Meter wires with M5 ring lugs are screwed to a transformer's 100 V outputs at four points, 22 mm apart in a row on a ledge of cast epoxy, and this part is the terminal at each point. The ledge's top is the datum: the lug's contact face lies 1 mm above it, an earthed steel plate lies 24 mm below it, and a 1 mm² copper lead arrives horizontally 16 mm below it to be soldered on. An M5 x 10 screw with a 1 mm washer and a 1.2 mm spring washer clamps the lug and is undone now and then over the years; the terminal carries 2 A, or 77 A for one second if the output is shorted, the resin is cast round it under pressure, and 12,000 are needed a year.

The terminal has to conduct, take solder and hold a thread that resin could not, so I turn it from free-cutting brass bar and nickel-plate it to keep the contact face clean.

The body is 10 mm across and 15 mm long. Its top stands proud of the ledge, so the screw clamps the lug on metal with no resin in the stack. A knurl, drawn here as a plain cylinder, stops it turning, and a groove 2 mm wide and 0.7 mm deep stops it pulling out. The groove starts 11 mm down, just below the thread, which keeps its full 2.5 mm wall.

The M5 thread is 10.5 mm deep. Without a lug the screw reaches 7.8 mm, so it can't bottom. The hole is drilled to 12 mm to give the tap room, and is blind to keep resin out.

A tail 4 mm across and 4 mm long takes the lead. At 77 A it carries about 6 A/mm². It ends 6 mm above the earthed plate.

CAD program (FreeCAD, mm):

```python
"""Terminal insert, upright. Its contact face is at z = 0, so the ledge's top is at z = -1."""

import FreeCAD as App
import Part
from FreeCAD import Vector

d = 10
length = 15
thread = 5
tapped = 10.5
drill = 4.2
drilled = 12
tail = (4, 4)
ANCHOR_W = 2
ANCHOR_DEPTH = 0.7
ANCHOR_LAND = 2
EDGE_BREAK = 0.3
DOWN = Vector(0, 0, -1)

part = Part.makeCylinder(d / 2, length, Vector(0, 0, -length))
rims = [e for e in part.Edges if isinstance(e.Curve, Part.Circle)]
part = part.makeChamfer(EDGE_BREAK, rims)

part = part.fuse(Part.makeCylinder(tail[0] / 2, tail[1], Vector(0, 0, -length), DOWN))

anchor_base = Vector(0, 0, ANCHOR_LAND - length)
anchor = Part.makeCylinder(d / 2 + 1, ANCHOR_W, anchor_base).cut(
    Part.makeCylinder(d / 2 - ANCHOR_DEPTH, ANCHOR_W, anchor_base)
)
part = part.cut(anchor)

part = part.cut(Part.makeCylinder(thread / 2, tapped, Vector(0, 0, 0), DOWN))
part = part.cut(Part.makeCylinder(drill / 2, drilled, Vector(0, 0, 0), DOWN))

result = part.removeSplitter()
Part.show(result)
```
